Top rail over a pair of doors in a welded outdoor cabinet. It ties the walls, carries the roof's edge and keeps rain out. Depths run inward from the doors' face, heights from the base, widths from the centreline; all mm.

- Walls: outside at ±1,041.5. At height 1,080 they step in 22, then rise to 1,113.75. Their ends, 36.1 deep, are open at the step; no 1.6 wire may enter.
- Jambs: 30 to 33 deep, up to 1,074. Their forward lips start at ±996.5.
- Centre post: face 36.1 deep, ±42 wide, top at 1,100.
- Roof: four M8 studs at ±300 and ±900, 58 deep, on spacers 32 deep that rest at 1,113.75. A person adds 1,000 N.
- Doors: top flange at 1,077 to 1,080, rear edge 27 deep, closing on 6 high cushions.
- Door edges and latch bolts fill −47 to 57.
- 800 a year.

One folded sheet can do all three jobs. I use 3.04 mm S235, laser-cut, bent twice into a Z, then welded in and powder coated with the shell.

- The upright stands 33 to 36.1 mm deep. Its front leaves 6 mm to the doors for the cushions, and its back lies on the centre post.
- The top flange runs back to 76 mm, so the 32 mm roof spacers bear fully on it. Its four holes are 11 mm, which leaves play round the M8 studs.
- The lower flange reaches forward to 10 mm. It lies under the door's top flange as a gutter, overlapping it by 17 mm in depth. It stops 1 mm short of the jamb lips, and leaves ±60 mm free at the centre for door edges and latch bolts.

The Z fits between the raised walls. Only the upright goes on, as an ear at each end out to the wall's face. The ear laps the jamb and closes the open step, and is welded to both.

The part in FreeCAD (millimetres):

```python
"""Header. An ear at each end laps the jamb, closes the end of the wall's shoulder, and is welded to both."""

import FreeCAD as App
import Part
from FreeCAD import Vector
import math

WIDTH = 2083
HEIGHT = 1118
WALL_X = WIDTH / 2
T = 3.04  # 11 gauge; bent at an inner radius of one thickness
BEND = 2 * T  # outer radius
CORNER_GAP = 0.25
SHOULDER_Z, SHOULDER = 1080, 22
VENT_GAP = 1.21  # narrower than the probe wire
SHELL_TOP = HEIGHT - T - VENT_GAP
JAMB_IN = 30
JAMB_W = 42
LIP_IN, LIP_GAP = 10, 60
HEADER_IN, MULLION_IN = JAMB_IN + T, JAMB_IN + 2 * T
HEADER_Z, HEADER_FLANGE_IN = 1062, 76
HEADER_HALF = WALL_X - SHOULDER - T
HEADER_SECTION = [(LIP_IN, HEADER_Z), (MULLION_IN, HEADER_Z), (MULLION_IN, SHELL_TOP - T), (HEADER_FLANGE_IN, SHELL_TOP - T)]
ROOF_STUD_X, ROOF_STUD_IN = (-900, -300, 300, 900), 58
CLEARANCE = {4: 4.5, 6: 6.6, 8: 9, 10: 11, 12: 14, 16: 17.5}  # holes for bolts


def polar(radius, angle, about=(0, 0)):
    return (about[0] + radius * math.cos(math.radians(angle)), about[1] + radius * math.sin(math.radians(angle)))


# Directions of u, v and the extrusion
PLANES = {
    "X": (Vector(0, 1, 0), Vector(0, 0, 1), Vector(1, 0, 0)),
    "Y": (Vector(1, 0, 0), Vector(0, 0, 1), Vector(0, 1, 0)),
}


def outline(points, radii):
    """A polygon of points, rounded where they have a radius."""
    ends, arcs = [], []
    for i, (point, radius) in enumerate(zip(points, radii)):
        if not radius:
            ends.append((point, point))
            arcs.append(None)
            continue
        back = (points[i - 1] - point).normalize()
        ahead = (points[(i + 1) % len(points)] - point).normalize()
        half = back.getAngle(ahead) / 2
        start = point + back * (radius / math.tan(half))
        end = point + ahead * (radius / math.tan(half))
        middle = point + (back + ahead).normalize() * (radius / math.sin(half) - radius)
        ends.append((start, end))
        arcs.append(Part.Arc(start, middle, end).toShape())
    edges = []
    for i, arc in enumerate(arcs):
        if arc:
            edges.append(arc)
        edges.append(Part.LineSegment(ends[i][1], ends[(i + 1) % len(ends)][0]).toShape())
    return Part.Face(Part.Wire(edges))


def both_sides(*corners):
    """Corners, followed by their mirror images about u = 0."""
    return [*corners, *[(-u, *rest) for u, *rest in reversed(corners)]]


def folded(points, t=T):
    """The section of a sheet that lies to the left of a line of points, bent at an inner radius of one thickness."""
    headings = [math.degrees(math.atan2(b[1] - a[1], b[0] - a[0])) for a, b in zip(points, points[1:])]
    near, far = [points[0]], [polar(t, headings[0] + 90, points[0])]
    for (u, v), before, after in zip(points[1:], headings, headings[1:]):
        turn = (after - before + 180) % 360 - 180
        near.append((u, v, 2 * t if turn > 0 else t))
        far.append((*polar(t / math.cos(math.radians(turn / 2)), before + 90 + turn / 2, (u, v)), t if turn > 0 else 2 * t))
    return [*near, points[-1], polar(t, headings[-1] + 90, points[-1]), *reversed(far)]


def prism(corners, axis, start, end):
    """Extrudes corners (u, v), or (u, v, radius), along an axis. Their u and v are y and z for "X", x and z for "Y"."""
    u_dir, v_dir, way = PLANES[axis]
    points = [way * start + u_dir * corner[0] + v_dir * corner[1] for corner in corners]
    radii = [corner[2] if len(corner) == 3 else 0 for corner in corners]
    return outline(points, radii).extrude(way * (end - start))


lip_end, low, bend, jamb_top = WALL_X - JAMB_W - T - 1, HEADER_Z + BEND + 0.5, WALL_X - BEND - CORNER_GAP, SHOULDER_Z - BEND
ear = [(bend, low), (bend, jamb_top), (WALL_X, jamb_top), (WALL_X, SHOULDER_Z, BEND - 0.5), (WALL_X - SHOULDER, SHOULDER_Z), (HEADER_HALF, SHOULDER_Z + BEND)]

header = prism(folded(HEADER_SECTION), "X", -HEADER_HALF, HEADER_HALF)
for x0, x1 in ((-WALL_X, -lip_end), (-LIP_GAP, LIP_GAP), (lip_end, WALL_X)):  # the gutter clears jambs and latch
    header = header.cut(Part.makeBox(x1 - x0, MULLION_IN, low - HEADER_Z, Vector(x0, 0, HEADER_Z)))
header = header.fuse(prism(both_sides(*ear), "Y", HEADER_IN, MULLION_IN)).removeSplitter()
for x in ROOF_STUD_X:
    header = header.cut(Part.makeCylinder(CLEARANCE[10] / 2, T, Vector(x, ROOF_STUD_IN, SHELL_TOP - T)))

result = header
Part.show(result)
```
